Five a year, please, of the short lower piece of an antenna mast on a field robot. The upper piece comes off for transport, and this one stays.

Heights are above the roof it stands on. Its foot is a plastic socket with a 25.3 mm bore, floor at 4 mm and mouth at 34 mm, where it is glued in. At the top a split clamp with a 25.1 mm bore joins it to the upper piece; the two meet at 143 mm, and the clamp covers the last 21 mm. The antenna's lead is tied along the outside.

A branch may pull sideways on the antenna, 700 mm above the roof, with 50 N. It stands in sun and rain, and should be light, since it sits high on the vehicle.

Both bores ask for a 25 mm tube, and the floor and the joint ask for 139 mm of it. Material and wall are mine to choose.

The worst place is the socket's mouth. From there to the antenna is 666 mm, so 50 N bends it with 33 N m. A 25 × 1.5 mm tube has a section modulus of 614 mm³, which makes 54 MPa. That is about a third of what 6063-T6 yields at, so I see no need for a thicker wall, and steel would only add weight up high.

This is a stock tube sawn to length, with no holes. The socket holds it with glue over 30 mm and the clamp by friction, so nothing weakens it where the moment is largest. Anodising protects the surface outdoors.

CAD program (build123d, mm):

```python
"""Lower mast. z = 0 is its lower end, on the socket's floor, 4 mm above the roof; BOX_TOP (the roof) and MAST_JOINT are heights above the ground."""

from math import dist
from build123d import *

BOX_TOP = 890
MAST_D = 25
MAST_WALL = 1.5
MAST_JOINT = 1033
MAST_FLOOR = 4


def chamfered(section):
    """The corners (r, z) of a turned section; a third number chamfers that corner."""
    corners = []
    for before, corner, after in zip(section[-1:] + section[:-1], section, section[1:] + section[:1]):
        for other in (before, after) if len(corner) == 3 else (None,):
            share = corner[2] / dist(corner[:2], other[:2]) if other else 0
            corners.append(tuple(a + share * (b - a) for a, b in zip(corner[:2], other or corner)))
    return corners


def turned(section, mode=Mode.ADD):
    """Revolves a section about z."""
    with BuildSketch(Plane.XZ) as sketch:
        Polygon(*chamfered(section), align=None)
    revolve(sketch.sketch, Axis.Z, mode=mode)


def ring(bore, outside, z0, z1, edge=0.3):
    """The section of a plain ring; edge is the chamfer on its corners, and 0 leaves them square."""
    return [(d / 2, z, edge) if d and edge else (d / 2, z) for d, z in ((bore, z0), (outside, z0), (outside, z1), (bore, z1))]


LOWER_MAST_L = MAST_JOINT - BOX_TOP - MAST_FLOOR
length = LOWER_MAST_L

with BuildPart() as tube:
    turned(ring(MAST_D - 2 * MAST_WALL, MAST_D, 0, length, 0))

result = tube.part
```
